- Two of these hold a drone's motor mount down on its arm, 34 mm apart along the tube, and carry a spray unit below.
- Datum: the tube's axis, y up.
- The tube has a bonded sleeve, 54 mm outside.
- The mount lies on top. Its flat underside beside the tube is at y = 16, with M4 threads 13 deep, 34 to each side. It is 78 wide, and the clamp should not stand out past it.
- Below, a flat plate lies at y = -38. Its M3 screws come up 12 to each side and reach 8 mm past the plate's top.
- The motor lifts with up to 370 N, on a line between the clamps, 8 mm from one and 26 from the other. The spray unit weighs about 0.5 kg.
- Wet with farm chemicals; constant vibration.
- Needed: 3,200 a year.

The nearer clamp takes 370 x 26 / 34 = 283 N, so the screws' own tension matters more than the lift. A U under the tube, pulled up against the mount, does the job. Its outline is flat, so it is cut by laser from 10 mm 6061 plate, then drilled and tapped in a jig.

The posts stop at y = 15, 1 mm short of the mount, so the screws draw the U tight on the sleeve before the faces can meet. The screws stand 34 out. With short posts the band beside the tube would be only 3 thick, and their pull would bend it. I make the posts 25 long, so they lean on the tube and take that moment. Where the band leaves them, at y = -10, it is nearly 5 thick, and it thickens from there down.

Below, the U grows into a foot 34 wide that ends flat at y = -38. It has metal enough there for M3 threads 9 deep, with about 2.5 mm left between the drill's end and the sleeve. Over the posts the clamp is 76 wide, inside the mount's 78.

CAD program (CadQuery, mm):

```python
"""Motor clamp."""

import cadquery as cq

SLEEVE_D = 54
CLAMP_T, CLAMP_BAND, CLAMP_POST, CLAMP_TOP, CLAMP_EAR, CLAMP_FOOT = 10, 3, 11, 15, -10, -38
NOZZLE_SCREW = (17, 12)
PITCH = {3: 0.5, 4: 0.7, 5: 0.8, 6: 1, 12: 1.25}
CLEAR = {3: 3.4, 4: 4.5, 5: 5.5, 6: 6.6}
BOTH = (-1, 1)


def clamp_body(d):
    """A U round the tube, with a post for a screw on each side. The motor's clamps have a foot, and long posts that lean on the tube."""
    r, out = d / 2, d / 2 + CLAMP_BAND
    # Corners of the right side: x, y, radius
    right = [
        (r + CLAMP_POST, CLAMP_TOP, 1),
        (r + CLAMP_POST, CLAMP_EAR, 1),
        (out, CLAMP_EAR, 0.5),
        (out, -20, 8),
        (17, CLAMP_FOOT, 3),
    ]
    points = [(x, y) for x, y, _ in right] + [(-x, y) for x, y, _ in right[::-1]]
    body = cq.Workplane("XY").polyline(points).close().extrude(CLAMP_T / 2, both=True)
    for x, y, radius in right:
        for side in BOTH:
            body = body.edges(cq.selectors.NearestToPointSelector((side * x, y, 0))).fillet(radius)

    tube = (
        cq.Workplane("XY")
        .moveTo(-r, CLAMP_TOP)
        .lineTo(-r, 0)
        .threePointArc((0, -r), (r, 0))
        .lineTo(r, CLAMP_TOP)
        .close()
        .extrude(CLAMP_T / 2, both=True)
    )
    return body.cut(tube)


MOTOR_POST = SLEEVE_D / 2 + 7
TAP, TAP_DEPTH = 3, 9

post_holes = (
    cq.Workplane("XZ", origin=(0, CLAMP_TOP, 0))
    .pushPoints([(side * MOTOR_POST, 0) for side in BOTH])
    .circle(CLEAR[4] / 2)
    .extrude(CLAMP_TOP - CLAMP_EAR + 1)
)

# Threads are plain, at their major diameter.
foot = cq.Workplane("XZ", origin=(0, CLAMP_FOOT, 0)).pushPoints([(side * NOZZLE_SCREW[1], 0) for side in BOTH])
tap_drills = foot.circle((TAP - PITCH[TAP]) / 2).extrude(-(TAP_DEPTH + 3 * PITCH[TAP]))
threads = foot.circle(TAP / 2).extrude(-TAP_DEPTH)

result = clamp_body(SLEEVE_D).cut(post_holes).cut(tap_drills).cut(threads)
```
